Design the lid for a wiring duct in a control panel. The duct is 538 mm long and 40 mm wide, with slotted side walls whose fingers can spring. Heights count from the duct's base. The fingers end at 58.5 mm. Near the top their outer faces stand 18 mm from the centre line. A bead reaches out to 18.6 mm, with a square underside at 55.5 mm, and slopes in above that to 17.8 mm at the tips. Below 50.5 mm the walls are the full 40 mm apart.

The lid must snap on by hand, pull off without tools, and carry stick-on labels. Power cables cross close in front of the duct, so it must also be possible to feed the lid in from one end. It sits among 415 V wiring at up to about 60 °C. We need 500 a year, and as many again for ducts of the same section, 498 and 165 mm long.

One constant section answers both ways of fitting: the lid slides in from the end just above the fingers, then snaps down. That makes it an extrusion. The three lengths add up to 1.2 m a panel, or 600 m a year from one die, and each lid is simply sawn off. PVC is tough, insulates and matches the duct.

The top is 1.5 mm thick and rests on the finger tips, so its outer face lies at 60 mm. The legs are 1.3 mm thick and end at 53 mm, flush with the duct's 40 mm width. Inside each leg a ledge reaches in to 17.97 mm and catches 0.63 mm under the finger's bead. Below the ledge a slope opens to 18.9 mm, which guides the lid over the fingers. The ledge's top is square so that the lid stays on, yet leg and finger can both spring when it is peeled off from one end; that pull is still to be tested. The outer corners are rounded to 1 mm.

The model, in OpenSCAD:

```openscad
// Top duct lid.

$fn = 96;

DUCT_W = 40;
DUCT_H = 60;
DUCT_T = 1.5;
DUCT_NECK = 53;
TOP_DUCT_LENGTH = 538;
LID_FILLET = 1;

// A line of points, carried on by its mirror image in the upright axis.
function mirrored(half) =
    concat(half, [for (i = [len(half) - 1 : -1 : 0]) [-half[i][0], half[i][1]]]);

// Points of a quarter round, from its top to its right side.
function corner(x, y, r) =
    let (steps = $fn / 4)
    [for (i = [0 : steps]) let (a = 90 - 90 * i / steps) [x - r + r * cos(a), y - r + r * sin(a)]];

module duct_lid(length) {
    w = DUCT_W / 2;
    top = DUCT_H - DUCT_T;
    leg = concat(
        corner(w, DUCT_H, LID_FILLET),
        [
            [w, DUCT_NECK],
            [w - 1.1, DUCT_NECK],
            [w - 2.03, top - 4],
            [w - 2.03, top - 3],
            [w - 1.3, top - 3],
            [w - 1.3, top]
        ]
    );
    rotate([90, 0, 90])
        linear_extrude(height = length, center = true)
            polygon(mirrored(leg));
}

duct_lid(TOP_DUCT_LENGTH);
```
